This plate is the hand of a take-out robot. It turns with a toothed sector through 90°, from upright to flat, and carries the gripper.

All distances are from the pivot, with the plate upright and in front of it.

- Sector: 22 mm wide, with a flat at 9.5 mm. In the flat are four M4 threads, 13 mm apart along the pivot and 14 mm in height, and two 4 mm dowel holes on the centreline, 14 mm apart.
- Housing: 54 mm wide, its front at 9 mm and rounded about the pivot. Its front face rises to 41 mm.
- For the flat position the housing has a stop screw, 41.75 mm behind the pivot, its tip 8.25 mm below it.
- Gripper: four M6 screws, 36 mm apart sideways, at heights −2 and −44 mm; 5 mm dowels at (−18, −23) and (18, −19).
- Both end positions must be exact, and the upright one adjustable.
- Load 6 kg; the drive gives 10 N·m. 400 a year.

The plate joins two fixed hole patterns and has to stop precisely at both ends. It is milled from 6061-T6 bar, 54 mm wide like the housing, 94 mm high and 13 mm thick, 14.75 mm over the pad, and anodised.

A pad on its back, 21 mm high, reaches the sector's flat. The rest of the back lies at 11.25 mm, so it stays 2.25 mm off the housing, and only the stops touch. Upright, a set screw in an M6 thread 29 mm above the pivot meets the housing's front. At 10 N·m that is 345 N. For the flat position a hard 6 mm pin stands 3 mm out of the back, 41.75 mm below the pivot, and lands on the housing's screw. Steel then meets steel, and the aluminium isn't dented.

Dowels carry the drive's shear between sector and plate. The four M4 heads lie 3 mm below the front, so the gripper seats flat. The M6 threads use the plate's full thickness, because grippers are changed often. That is 13 mm, and 14.75 mm for the upper two gripper threads, which lie in the pad. Drilled only 13 mm deep, these two would end on a flat floor 1.75 mm thick, where a tap can't finish the thread, so they too go right through. The gripper's dowels sit at unequal heights, so it fits one way only.

CAD program (FreeCAD, mm):

```python
"""Flip plate. The sector is screwed and dowelled to the pad on its back. A set screw stops it upright, and a hard pin meets the housing's screw when it lies flat."""

import FreeCAD as App
import Part
from FreeCAD import Vector

X = Vector(1, 0, 0)
SIDES = (-1, 1)
CLEAR = {3: 3.4, 4: 4.5, 5: 5.5, 6: 6.6, 8: 9, 10: 11, 16: 18}
COUNTERBORE = {4: 8, 5: 9.5, 6: 11}
LEAD_IN = 0.5
SECTOR_M = 1.5
SECTOR_TEETH = 21
SECTOR_FLAT = 9.5
SECTOR_SCREWS, SECTOR_DOWEL_DEPTH = (13, 14), 6.5  # along the pivot and across it; the dowels stand between the screws
SECTOR_R = SECTOR_M * SECTOR_TEETH / 2
ROUND_RACK_PITCH_X = 6
PIVOT_X = ROUND_RACK_PITCH_X + SECTOR_R
HOUSING_W = 54
FLIP_STOP_X, UPRIGHT_STOP_Z, FLIP_PIN_OUT = -20, 29, 3
PLATE_BACK, PLATE_T, PLATE_Z, PLATE_BEVEL, PLATE_PAD, PLATE_SCREW_SEAT = 11.25, 13, (-53, 41), 4, 21, 7
TOOL_SPOTS = [(i * 18, z) for i in SIDES for z in (-2, -44)]  # tool face: four M6, and two 5 mm dowels that let a gripper on one way only
TOOL_DOWELS = [(-18, -23), (18, -19)]
TOOL_FACE = PLATE_BACK + PLATE_T


def row(count, pitch, middle=0):
    return [middle + pitch * (k - (count - 1) / 2) for k in range(count)]


def corners(length, width, a=0, b=0):
    return [(a + i * length / 2, b + j * width / 2) for i in SIDES for j in SIDES]


def drill(d, depth, way, points, lead_in=0):
    tools = []
    for p in points:
        if lead_in:
            tools.append(Part.makeCone(d / 2 + lead_in, d / 2, lead_in, p, -way))
        tools.append(Part.makeCylinder(d / 2, depth - lead_in, p - way * lead_in, -way))
    return tools


def drill_blind(d, depth, way, points):
    tips = [Part.makeCone(d / 2, 0, 0.3 * d, p - way * depth, -way) for p in points]
    return drill(d, depth, way, points) + tips


def counterbore(d, seat, depth, way, points):
    heads = drill(COUNTERBORE[d], seat, way, points)
    return heads + drill(CLEAR[d], depth - seat, way, [p - way * seat for p in points])


FLIP_PIN_Z = FLIP_STOP_X - PIVOT_X

(bottom, top), bevel, pad = PLATE_Z, PLATE_BEVEL, PLATE_PAD / 2
outline = [(PLATE_BACK, bottom), (TOOL_FACE, bottom), (TOOL_FACE, top - bevel), (TOOL_FACE - bevel, top), (PLATE_BACK, top),
           (PLATE_BACK, pad), (SECTOR_FLAT, pad), (SECTOR_FLAT, -pad), (PLATE_BACK, -pad)]
profile = Part.makePolygon([Vector(x, -HOUSING_W / 2, z) for x, z in outline + outline[:1]])
part = Part.Face(profile).extrude(Vector(0, HOUSING_W, 0))

holes = counterbore(4, PLATE_SCREW_SEAT, TOOL_FACE - SECTOR_FLAT, X, [Vector(TOOL_FACE, y, z) for y, z in corners(*SECTOR_SCREWS)])
holes += drill_blind(4, SECTOR_DOWEL_DEPTH, -X, [Vector(SECTOR_FLAT, 0, z) for z in row(2, SECTOR_SCREWS[1])])
holes += drill_blind(6, 12 - FLIP_PIN_OUT, -X, [Vector(PLATE_BACK, 0, FLIP_PIN_Z)])
holes += drill(6, TOOL_FACE - SECTOR_FLAT, X, [Vector(TOOL_FACE, y, z) for y, z in (*TOOL_SPOTS, (0, UPRIGHT_STOP_Z))])  # right through, the upper two tool threads by way of the pad
holes += drill(5, PLATE_T, X, [Vector(TOOL_FACE, y, z) for y, z in TOOL_DOWELS], LEAD_IN)
for hole in holes:
    part = part.cut(hole)

result = part
Part.show(result)
```
